Middle frame of a small flapping flyer, between the drive and the tail unit. Axes from the point on the drive motor's axis 15.2 ahead of the rear end of the motor's mount: x right, y forward, z up; mm.

- Two 1.0 rods at (±5.2, −3) end at y −23.2; the motor's mount ends at y −15.2.
- Motor can 6.0 across ends at y −24.1; up to y −20 it wears a 6.4 sleeve. Its tail should be covered.
- Cell 13 × 22 × 4 comes from below: top z −7.4, front y −10.8, pushed forward with 1.6 N.
- The cell's tray (the program's "belly") has springy lips 17.3 apart, tops near z −3.3. They snap on, pull off at about 6 N, and must refuse a tray turned round.
- Circuit board 18 × 17 against z −4.6, front at y −27, with 1.1 holes at (±7, −28.8).
- Hull with 0.6 walls covers the board from below and is glued on behind it, against z −4.6: 17.6 wide at y −44, 2.6 at its stern, y −52.1.
- Tail unit's socket: 2.0 square, z −4.6 to −2.6, y −55.5 to −62. Landing: 0.2 N upward at y −70.
- 20,000 a year.

Everything here hangs from one flat deck, 0.6 mm thick, so a single PA6 moulding replaces a frame and several brackets.

An arched hood with 0.6 mm walls covers the motor's tail, 0.15 mm off at the sides, and tapers into the spine. The spine is 1.96 × 1.98 mm, to glue into the socket. The landing load bends it by 0.2 × 23 = 4.6 N mm, or 3.6 MPa.

Two cross ribs on each side do two jobs. Inside they guide the cell with 0.1 mm to spare. Outside they have ramps, the lower at 26° and the upper at 30° to the vertical, whose crests stand 9.95 mm from the middle and spread each lip by 1.3 mm. The upper ramps then draw the tray up until the cell meets its rest ribs. A tongue takes the forward push. Two arms behind stop the tray, and bar it if it is turned round.

Pegs of 1.0 mm locate the board, and slots open below take the rods. Behind the board the deck goes on, to close the hull, and a third peg locates the hull's stern.

CAD program (build123d, mm):

```python
"""Cradle. Motor hood, deck, the frames that hold the battery pack, and the square spine."""

from math import radians, tan
from build123d import *

WALL = 0.6                         # nylon and elastomer mouldings
GLUE = 0.04                        # glued seats, on the diameter
END_PLAY = 0.1
DRAFT = 0.6
FACE = 1.3
CARRIER_T = 0.8
OUTPUT_T = 1
BUSH_L = 3
FLANGE_T = 0.5
DRUM_FRONT = -2
BUSH_Y = DRUM_FRONT + FLANGE_T
OUTPUT_Y = BUSH_Y - BUSH_L - END_PLAY            # front faces of the two gear carriers, ahead of the motor
SUN_CARRIER_Y = OUTPUT_Y - OUTPUT_T - FACE - 2 * END_PLAY
PILOT_Y = SUN_CARRIER_Y - CARRIER_T - FACE - 2 * END_PLAY
DRUM_REAR = PILOT_Y - 0.7
MOUNT_REAR = -15.2
ROD_D, ROD_X, ROD_Z, ROD_FRONT, ROD_L = 1, 5.2, -3, -3.2, 20
DECK_Z = -4.6                                    # underside of the cradle, top of the board
HOOD_ROWS = [(-20.2, 3.75, 3.7), (-25, 3.75, 3.7), (-30, 3.2, 1.4), (-43, 2.4, -0.4), (-47, 1.5, -2.2)]   # y, half width, top
DECK_X, REST_X, REST_L = 8.2, 4.1, 1.2
FRAME_YS, FRAME_T = (-20.9, -23.6), 0.8          # two frames a side hold the cell and latch the belly
LATCH_X, LATCH_Z, LATCH_RAMP, LATCH_TOP = 9.95, -5.8, 30, -3.4       # the crest between the two ramps; it spreads each lip 1.3, and lets go at about 6 N
GUIDE_Z, GUIDE_TIP = -9.8, -10.8                 # beside the cell
HORN = [(DECK_X, -4), (8.1, 2.6), (7.4, 2.6), (6.6, 0.4), (5.2, -0.7), (3.4, -0.9), (3.4, -4)]
HOOD_LUG_X, HOOD_LUG_Y, HOOD_LUG_D, HOOD_LUG_TOP = 5.1, -25.2, 2.4, -1.9
ARM_X, ARM_Y = 11.2, -24.9                       # the arms stop the belly behind, and bar it if it is turned round
TONGUE_Y, TONGUE_W = DRUM_REAR - END_PLAY, 4.6
SPINE, SPINE_END = 2, -62
BOARD_L = 17
BOARD_T = 0.4
BOARD_FRONT = -27
BOARD_REAR = BOARD_FRONT - BOARD_L
PEG_D, PEG_X, PEG_Y = 1, 7, -28.8                # they locate the board
HULL_ROWS = [(DECK_Z, 8.8, -52.1), (-11.2, 8.4, -51.8), (-14, 6.2, -49.7)]    # z, half width, stern
CELL_W = 13
CELL_TOP = -7.4
CELL_FRONT = TONGUE_Y - WALL                     # the contacts press it against the tongue
START = (Align.CENTER, Align.CENTER, Align.MIN)
SIDES = (1, -1)


def across(y):
    """The plane of x and z at y; it extrudes rearward."""
    return Plane.XZ.offset(-y)


def level(z):
    return Plane.XY.offset(z)


def both_sides(points):
    """A half outline, closed by its mirror image."""
    return [*points, *[(-x, y) for x, y in reversed(points) if x]]


def hood(rows, inset=0.0):
    """The arch over the motor's tail, which tapers into the spine."""
    with BuildPart() as arch:
        for y, half, top in rows:
            half, top, foot = half - inset, top - inset, DECK_Z - inset
            lean = (top - half - foot + 0.3) * tan(radians(2 * DRAFT))
            with BuildSketch(across(y)):
                with BuildLine():
                    ThreePointArc((half, top - half + 0.1), (0, top), (-half, top - half + 0.1))
                    Polyline((-half, top - half + 0.1), (-half - lean, foot), (half + lean, foot), (half, top - half + 0.1))
                make_face()
        loft(ruled=True)
    return arch.part


HOOD_ROOM = [(HOOD_ROWS[0][0] + 0.01, *HOOD_ROWS[0][1:]), *HOOD_ROWS[1:-1], (HOOD_ROWS[-1][0] + WALL, *HOOD_ROWS[-1][1:])]


def frame(y, horn):
    """A cross rib on each side: inside it guides the cell, outside it has a ramp on which the belly's lip goes on, and one on which it holds."""
    inner, guide, slope = ROD_X + ROD_D / 2 + 0.1, CELL_W / 2 + END_PLAY, tan(radians(LATCH_RAMP))
    top = LATCH_X - (LATCH_TOP - LATCH_Z) * slope
    outline = [(inner, LATCH_TOP), (inner, CELL_TOP + 0.8), (guide, CELL_TOP - 0.4), (guide, GUIDE_Z), (guide + 0.4, GUIDE_TIP),
               (LATCH_X - (LATCH_Z - GUIDE_TIP) * slope + 0.4, GUIDE_TIP), (LATCH_X, LATCH_Z), (top, LATCH_TOP)]
    thin = FRAME_T / 2 - 7 * tan(radians(DRAFT))
    with BuildPart() as ribs:
        with BuildSketch(across(y)):
            for s in SIDES:
                for points in [outline] + [HORN] * horn:
                    Polygon(*[(s * x, z) for x, z in points[::s]], align=None)
        extrude(amount=FRAME_T, both=True)
        with BuildSketch(Plane.YZ.shift_origin((0, y, 0))):
            Polygon(*both_sides([(thin, LATCH_Z - 7), (FRAME_T / 2, LATCH_Z), (FRAME_T / 2, DECK_Z + WALL), (thin, DECK_Z + WALL + 7)]), align=None)
        extrude(amount=ARM_X, both=True, mode=Mode.INTERSECT)
    return ribs.part


skin, room = hood(HOOD_ROWS), hood(HOOD_ROOM, WALL)
frames = [frame(y, horn) for y, horn in zip(FRAME_YS, (True, False))]
seat_front, seat_rear, edge = MOUNT_REAR - END_PLAY, ROD_FRONT - ROD_L, PEG_Y - 1.2
with BuildPart() as cradle:
    with BuildSketch(level(DECK_Z)):
        Polygon(*both_sides([(TONGUE_W / 2, TONGUE_Y), (TONGUE_W / 2, seat_front), (ROD_X + 1.1, seat_front), (DECK_X, FRAME_YS[0] + 1), (DECK_X, ARM_Y), (ARM_X, ARM_Y),
                             (ARM_X, ARM_Y - 1), (DECK_X + 1, BOARD_FRONT), (PEG_X + 1, edge), (PEG_X - 1, edge), (PEG_X - 2, BOARD_FRONT), (0, BOARD_FRONT)]), align=None)
        Polygon(*both_sides([(HULL_ROWS[0][1], BOARD_REAR), (1.3, HULL_ROWS[0][2])]), align=None)
    extrude(amount=WALL)
    add([skin, *frames])
    with BuildSketch(level(DECK_Z)):                            # a cored lug on each side of the hood
        for s in SIDES:
            SlotCenterPoint((s * (HOOD_LUG_X - 0.6), HOOD_LUG_Y), (s * HOOD_LUG_X, HOOD_LUG_Y), HOOD_LUG_D)
    extrude(amount=HOOD_LUG_TOP - DECK_Z)
    with Locations([(s * HOOD_LUG_X, HOOD_LUG_Y, DECK_Z + WALL) for s in SIDES]):
        Cylinder(HOOD_LUG_D / 2 - WALL, HOOD_LUG_TOP - DECK_Z, align=START, mode=Mode.SUBTRACT)
    with BuildSketch(across(HOOD_ROWS[-1][0] + 0.3)):
        with Locations((0, DECK_Z)):
            Rectangle(SPINE - GLUE, SPINE - GLUE / 2, align=(Align.CENTER, Align.MIN))
    extrude(amount=HOOD_ROWS[-1][0] + 0.3 - SPINE_END)
    chamfer(cradle.edges().group_by(Axis.Y)[0], 0.25)
    with BuildSketch(across(seat_front)) as seats:              # the two rods are glued in these
        with Locations([(s * ROD_X, DECK_Z) for s in SIDES]):
            Rectangle(ROD_D + 2 * WALL, ROD_Z - DECK_Z + ROD_D / 2 + WALL, align=(Align.CENTER, Align.MIN))
        fillet(seats.vertices().group_by(Axis.Y)[-1], ROD_D / 2 + WALL - 0.1)
    extrude(amount=seat_front - seat_rear + WALL)
    with BuildSketch(level(DECK_Z)):                            # ribs that bear on the cell, ahead of the frames and behind them
        with Locations([(s * (TONGUE_W - WALL) / 2, TONGUE_Y) for s in SIDES]):
            Rectangle(WALL, TONGUE_Y - HOOD_ROWS[0][0], align=(Align.CENTER, Align.MAX))
        with Locations([(s * REST_X, BOARD_FRONT + 0.3) for s in SIDES]):
            Rectangle(WALL, REST_L, align=(Align.CENTER, Align.MIN))
    extrude(amount=CELL_TOP - DECK_Z)
    with BuildSketch(Plane.YZ):                                 # tongue in front of the cell, with a lead-in
        Polygon((TONGUE_Y, DECK_Z), (CELL_FRONT, DECK_Z), (CELL_FRONT, CELL_TOP - 1), (TONGUE_Y - 0.2, CELL_TOP - 1.9), (TONGUE_Y, CELL_TOP - 1.9), align=None)
    extrude(amount=TONGUE_W / 2, both=True)
    with BuildSketch(level(DECK_Z)):
        with Locations([(s * PEG_X, PEG_Y) for s in SIDES], (0, HULL_ROWS[0][2] + WALL + PEG_D / 2 + 0.05)):
            Circle(PEG_D / 2)
    extrude(amount=-BOARD_T)
    add(room, mode=Mode.SUBTRACT)
    with BuildSketch(across(seat_front)):
        with Locations([(s * ROD_X, DECK_Z) for s in SIDES]):
            SlotCenterToCenter(2 * (ROD_Z - DECK_Z), ROD_D + GLUE, rotation=90)
    extrude(amount=seat_front - seat_rear, mode=Mode.SUBTRACT)
    with Locations((0, -31.5, 0), (0, -39, 0)):                 # vents
        Cylinder(0.55, 6, mode=Mode.SUBTRACT)

result = cradle.part
```
